An actuator's screw is driven through this plate. Six 5 mm balls, carried by a gear behind it on a 15 mm radius, must drive it up to 3.2 Nm and then climb out. Springs press them on with 146 N and have 1.4 mm of travel left.

From the shaft's shoulder, rearward:
- shaft seat 10.02 mm across and 13 long, with a 3 x 3 x 12 key centred at 6.5
- the face for the balls at 13
- a neighbouring gear wheel, from -0.8 to 6.2, whose teeth come within 10.8 mm of the axis
- a pinion beyond it, whose teeth come within 25.2 mm

A sudden jam brings 3.8 Nm. The plate must not shift along the shaft. It runs in grease and ratchets at every end stop. Quantity: 4,000 a year.

The neighbouring wheel dictates the outline. A hub 18 mm across passes 1.8 mm below its teeth, and the 38 mm disc starts at 7.5 mm, 1.3 behind it.

Each ball sits in a 90° cone. At 45° the springs alone give 146 N x 15 mm = 2.2 Nm; friction brings the slip to about 3.2, to be set on test. The ball touches the cone on a 3.5 mm circle, between the 2.5 mm drilled hole and the 3.7 mm mouth. It sinks 0.8 mm, so climbing out uses little more than half of the springs' travel.

Ratcheting wears the seats, hence 16MnCr5, turned, drilled, broached and case hardened, with bore and ball face ground. The 10 mm bore is pressed on the seat against the shoulder. The keyway runs the full 13 mm, so the key works along its whole length: 3.8 Nm at 5 mm is 760 N.

The model, in build123d:

```python
"""Clutch plate."""

from math import radians, tan
from build123d import *

EDGE = 0.5
GEAR_BORE = 10
KEY_W = 3
KEY_ROOF = 6.4
BALLS = 6
BALL_R = 15
DETENT_D, DETENT_MOUTH = 2.5, 3.7  # the balls sit in cones of 90 degrees
CLUTCH_D = 38
CLUTCH_L = 13
CLUTCH_HUB_D = 18
CLUTCH_HUB_L = 7.5
UP = (Align.CENTER, Align.CENTER, Align.MIN)


def rod(d, z0, z1, mode=Mode.ADD):
    """A round step between two heights."""
    with Locations((0, 0, (z0 + z1) / 2)):
        Cylinder(d / 2, abs(z1 - z0), mode=mode)


def bore(d, z0, z1):
    rod(d, z0, z1, Mode.SUBTRACT)


def drafted(d, z0, z1, angle=3, mode=Mode.ADD):
    """A boss or core that is d across at z0 and narrows toward z1."""
    with Locations(Location((0, 0, z0), (0 if z1 > z0 else 180, 0, 0))):
        Cone(d / 2, d / 2 - abs(z1 - z0) * tan(radians(angle)), abs(z1 - z0), align=UP, mode=mode)


def cored(d, z0, z1, angle=3):
    drafted(d, z0, z1, angle, Mode.SUBTRACT)


def mouth(d, z, size, way):
    """A lead-in of 45 degrees on a bore that runs from z up (1) or down (-1)."""
    cored(d + 2 * size, z, z + way * (size + 0.1), 45)


def rim(part, d, *heights):
    """The circular edges of one diameter at the given heights."""
    circles = part.edges().filter_by(GeomType.CIRCLE)
    return [e for e in circles for z in heights if abs(2 * e.radius - d) + abs(e.arc_center.Z - z) < 1e-4]


def keyed_bore(length):
    bore(GEAR_BORE, 0, length)
    Box(KEY_ROOF, KEY_W, length, align=(Align.MIN, Align.CENTER, Align.MIN), mode=Mode.SUBTRACT)


with BuildPart() as plate:
    rod(CLUTCH_HUB_D, 0, CLUTCH_HUB_L)
    rod(CLUTCH_D, CLUTCH_HUB_L, CLUTCH_L)
    fillet(rim(plate, CLUTCH_HUB_D, CLUTCH_HUB_L), EDGE)
    keyed_bore(CLUTCH_L)
    with PolarLocations(BALL_R, BALLS):
        bore(DETENT_D, CLUTCH_HUB_L, CLUTCH_L)
        mouth(DETENT_D, CLUTCH_L, (DETENT_MOUTH - DETENT_D) / 2, -1)

result = plate.part
```
